Six of these carry a palletizing station on its levelling feet, so 1,200 are needed a year.

- Each is built into a hollow steel frame member, 120 high outside with 4 mm walls. The hole in the bottom wall is cut to suit.
- The foot has an M16 stud. It reaches 30 mm above the member's underside as delivered, and between 20 and 32 over its adjustment.
- A lock nut, 24 across flats, tightens against the underside.
- Take 4 kN downward on one post: the whole loaded station resting on a single foot while it is being levelled.
- The narrowest member is 92 wide inside.
- Indoor floor, sometimes wet; the frame is coated after welding.

A nut welded to the bottom wall would put 4 kN into the middle of a 4 mm sheet, which would flex. I use a post 116 long instead, which fills the member's inside height and the bottom wall. The top wall is no thicker, but the post bears on it and is welded into the bottom one, so the two sheets share the 4 kN and flex about half as much.

It is sawn from 32 mm bright S235 bar, which needs no turning outside. Around the M16 thread 8 mm of steel remains. The ring's area is 603 mm², so 4 kN gives 6.6 MPa.

The thread is 36 deep, past the stud's deepest 32, and the drill goes 6 further. At the highest setting 20 mm is still engaged, 1.25 diameters.

The lower edge has a 3 mm bevel. The weld lies in it and can be dressed flush, so the lock nut finds a flat seat.

CAD program (FreeCAD, mm):

```python
"""Levelling post. It bears on the section's top wall; its bevel is welded into the bottom wall and dressed flush, at z = 0."""

import FreeCAD as App
import Part
from FreeCAD import Vector

PITCH = {2: 0.4, 3: 0.5, 4: 0.7, 5: 0.8, 6: 1, 8: 1.25, 10: 1.5, 12: 1.75, 16: 2}
TAP_DRILL = {3: 2.5, 4: 3.3, 5: 4.2, 6: 5, 8: 6.8, 10: 8.5, 12: 10.2, 16: 14}
FRAME_H = 120
FRAME_WALL = 4
LEVELLER = (16, 70, 55)
LEVEL_POST = 32
POST_THREAD = 36
POST_BEVEL = 3


def drill(shape, place, diameter, depth):
    """Drill upwards from place."""
    return shape.cut(Part.makeCylinder(diameter / 2, depth, place))


def tap(shape, place, thread, depth):
    """Blind threads; the drill goes three pitches deeper."""
    shape = drill(shape, place, thread, depth)
    return drill(shape, place, TAP_DRILL[thread], depth + 3 * PITCH[thread])


height = FRAME_H - FRAME_WALL
part = Part.makeCylinder(LEVEL_POST / 2, height)
bottom_edge = [e for e in part.Edges if e.BoundBox.ZMax < 0.01]
part = part.makeChamfer(POST_BEVEL, bottom_edge)
part = tap(part, Vector(0, 0, 0), LEVELLER[0], POST_THREAD)

result = part
Part.show(result)
```
